A micro servo tilts a 0.13 kg camera pod with up to 0.38 N m, and this shaft joins the two; it gets splashed, and 80 are needed a year. Along the tilt axis from the pod's middle, the pod has a blind 10 mm bore from 19.2 to 29.5 with an M2 screw crossing at 24, the arm starts at 30.3 and holds a 10 x 1.5 mm O-ring at 32.6 in a 12.65 mm bore, and a 10 x 19 x 5 bearing fills 34.9 to 39.9. The servo's 21-tooth, 4.8 mm spline reaches from its collar at 41.7 in to 38.7. The shaft goes in from outside once the pod hangs between the arms, and the bearing must not be pressed in the arm.

It slides in from outside, so everything has to grow toward the servo. I turn it from stainless 303, which stands the wet and cuts cleanly.

The journal is 9.97 mm: it slips into the pod's 10 mm bore and squeezes the O-ring by about 11 %, enough to seal with little drag. Only the last 5 mm, at 10.01, grips the bearing, which is pressed on at the bench against a head 12.5 mm across. A short cone leads up to that seat.

The tip is at 20, so it stays 0.8 mm off the pod's bore floor and the head decides the position. The spline is broached 3.5 mm deep over a deeper pilot hole that gives the broach room. An M2 thread right across at 24 takes the lock screw. At 5 mm radius, 0.38 N m loads that screw with 76 N, some 40 MPa in shear. The thread's two mouths slide through the O-ring on the way in, and sharp ones can nick it. So both have a 90 degree countersink 3 mm across, with its edge polished smooth.

The part in OpenSCAD (millimetres):

```openscad
// Drive trunnion.

$fn = 96;

LEAD_IN = 0.4;
PILOT_PLAY = 0.03;
SPLINE_D = 4.8;
SPLINE_TEETH = 21;
SPLINE_H = 3;
SPLINE_DEPTH = 0.25;
SPLINE_PLAY = 0.02;
DRIVE_FACE = 30.3;  // the arm's face beside the pod
TILT_SEAT = 4.6;  // bearing seat behind it
TRUNNION_D = 10;
TILT_BEARING_W = 5;
TRUNNION_HEAD = 12.5;
TRUNNION_HEAD_T = 1.5;
// a 6800 bearing slips over the O-rings' track, and is pressed only onto its seat under the head
TILT_JOURNAL_D = TRUNNION_D - PILOT_PLAY;
TILT_PRESS_D = TRUNNION_D + 0.01;
DRIVE_TIP = 20;
DRIVE_LOCK = 24;
LOCK_SINK = 3;  // across the countersinks at both mouths of the lock screw's thread
SPLINE_PILOT = 4.3;
SPLINE_PILOT_DEPTH = 6;
SPLINE_ROOM = 0.5;
DRIVE_END = DRIVE_FACE + TILT_SEAT + TILT_BEARING_W + TRUNNION_HEAD_T;
eps = 0.01;


module spline_outline(play = 0) {
    tip = SPLINE_D / 2 + play;
    count = 2 * SPLINE_TEETH;
    polygon([for (k = [0 : count - 1])
        (tip - SPLINE_DEPTH * (k % 2)) * [cos(360 * k / count), sin(360 * k / count)]]);
}

// A blind hole down from z = 0, with the point of a 140 degree drill.
module drilled(d, depth) {
    rotate_extrude()
        polygon([[0, eps], [d / 2, eps], [d / 2, -depth], [0, -depth - d / 2 * tan(20)]]);
}

// From the tip: lead-in, journal, a cone up to the bearing's seat, and the head on which its inner ring stops.
module trunnion_shape(tip, end) {
    journal = TILT_JOURNAL_D / 2;
    seat = TILT_PRESS_D / 2;
    shoulder = end - TRUNNION_HEAD_T;
    rotate_extrude()
        polygon([
            [0, tip],
            [TRUNNION_D / 2 - 0.5, tip],
            [journal, tip + 1],
            [journal, shoulder - TILT_BEARING_W - LEAD_IN],
            [seat, shoulder - TILT_BEARING_W],
            [seat, shoulder],
            [TRUNNION_HEAD / 2, shoulder],
            [TRUNNION_HEAD / 2, end],
            [0, end]
        ]);
}


difference() {
    trunnion_shape(DRIVE_TIP, DRIVE_END);

    // 21-tooth spline of micro servos
    translate([0, 0, DRIVE_END - SPLINE_H - SPLINE_ROOM])
        linear_extrude(SPLINE_H + SPLINE_ROOM + eps)
            spline_outline(SPLINE_PLAY);
    translate([0, 0, DRIVE_END])
        drilled(SPLINE_PILOT, SPLINE_PILOT_DEPTH);

    translate([0, 0, DRIVE_LOCK]) {
        rotate([90, 0, 0])
            cylinder(h = 2 * TRUNNION_D, r = 1, center = true);
        // 90 degrees, edges polished: they slide through the O-ring
        for (turn = [-90, 90])
            rotate([turn, 0, 0])
                translate([0, 0, TILT_JOURNAL_D / 2])
                    cylinder(h = LOCK_SINK, r1 = 0, r2 = LOCK_SINK, center = true);
    }
}
```
